- Gives lift near the upper end of a pool cleaner's tubes, so that the far end doesn't weigh on the floor.
- Datum: outer face of the surrounding sleeve's lower end, z up the tubes.
- Room: z = 2.5 to 61.5 mm. The sleeve's inside has a round middle of 31.8 mm radius at the bottom and 32.9 mm at the top, running into a round end over each tube. A 0.5 mm bevel fills the corner between its floor and its wall.
- Two tubes pass through: 32 mm outside, centres 25.5 mm either side of the middle.
- The sleeve floods, so the part sits in water up to 1.2 m deep, for years.
- It must displace at least 100 cm³.
- It slides in from the open upper end after the tubes are fixed.
- 20,000 a year.

Since the sleeve floods, the lift has to come from something that can't fill. Closed-cell foam, blown from a weighed charge in a shut mould, keeps its lift even if the skin is damaged.

The core fills the space between the tubes. It is 58.9 mm long and displaces about 117 cm³, or 1.15 N before its own weight. It leaves 0.2 mm to the sleeve's wall and 0.2 mm to the tubes at the top. Its lower outer edge has a 0.5 mm chamfer, so that it clears the bevel round the sleeve's floor. A sharp edge would run 0.3 mm into that bevel, which would hold the core up against whatever closes the top. The tube hollows open by 1° toward the bottom, so the core starts easily over the tubes and also leaves its mould.

Its sides stop 24.5 mm from the middle, just short of the tubes' centres. Further out, the foam would hook around the tubes in thin horns that tear, for little extra lift.

The part in FreeCAD (millimetres):

```python
"""Float core."""

import FreeCAD as App
import Part
from FreeCAD import Vector
from math import radians, tan

WALL = 2.5
GLUE_GAP = 0.1
TUBE_D = 32
TUBE_OFFSET = 25.5
SOCKET_R = TUBE_D / 2 + GLUE_GAP
SLEEVE_LENGTH = 64
SLEEVE_WALL = 2
SLEEVE_END_R, SLEEVE_TAPER = 20, 1.3
SLEEVE_BULGE = 15  # the round middle's radius is this much larger than the ends'
PLATE_LIP = 2.5
FLOAT_HALF, FLOAT_LENGTH = 24.5, SLEEVE_LENGTH - WALL - PLATE_LIP - 0.1


def twin(at, radius):
    """The section round both tubes: a round middle, with a round end over each tube."""
    middle = radius + SLEEVE_BULGE
    x = (middle ** 2 - radius ** 2 + TUBE_OFFSET ** 2) / (2 * TUBE_OFFSET)
    y = (middle ** 2 - x ** 2) ** 0.5
    arcs = [[Vector(way * u, way * v, at) for u, v in arc] for way in (1, -1)
            for arc in (((x, -y), (TUBE_OFFSET + radius, 0), (x, y)), ((x, y), (0, middle), (-x, y)))]
    return Part.Wire([Part.Arc(*arc).toShape() for arc in arcs])


def sleeve_radius(z):
    return SLEEVE_END_R - SLEEVE_TAPER * (1 - z / SLEEVE_LENGTH)


def sleeve_body(inset, start, end=SLEEVE_LENGTH):
    sections = [twin(z, sleeve_radius(z) - inset) for z in (start, end)]
    return Part.makeLoft(sections, True, True)


def rectangle(half_x, half_y, z):
    corners = [(-half_x, -half_y), (half_x, -half_y), (half_x, half_y), (-half_x, half_y)]
    return Part.makePolygon([Vector(x, y, z) for x, y in corners + corners[:1]])


def make_float_core():
    """Closed-cell foam between the tubes."""
    top = WALL + FLOAT_LENGTH
    ease = FLOAT_LENGTH * tan(radians(1))
    core = sleeve_body(SLEEVE_WALL + 0.2, WALL, top)
    floor_edges = [e for e in core.Edges if abs(e.CenterOfMass.z - WALL) < 0.01]
    core = core.makeChamfer(0.5, floor_edges)  # clears the bevel round the sleeve's floor
    block = Part.makeLoft([rectangle(FLOAT_HALF - ease, 40 - ease, WALL),
                           rectangle(FLOAT_HALF, 40, top)], True, True)
    core = core.common(block)
    socket = Part.makeCone(SOCKET_R + 0.1 + ease, SOCKET_R + 0.1, FLOAT_LENGTH, Vector(TUBE_OFFSET, 0, WALL))
    for angle in (0, 180):
        core = core.cut(socket.rotated(Vector(0, 0, 0), Vector(0, 0, 1), angle))
    return core


result = make_float_core()
Part.show(result)
```
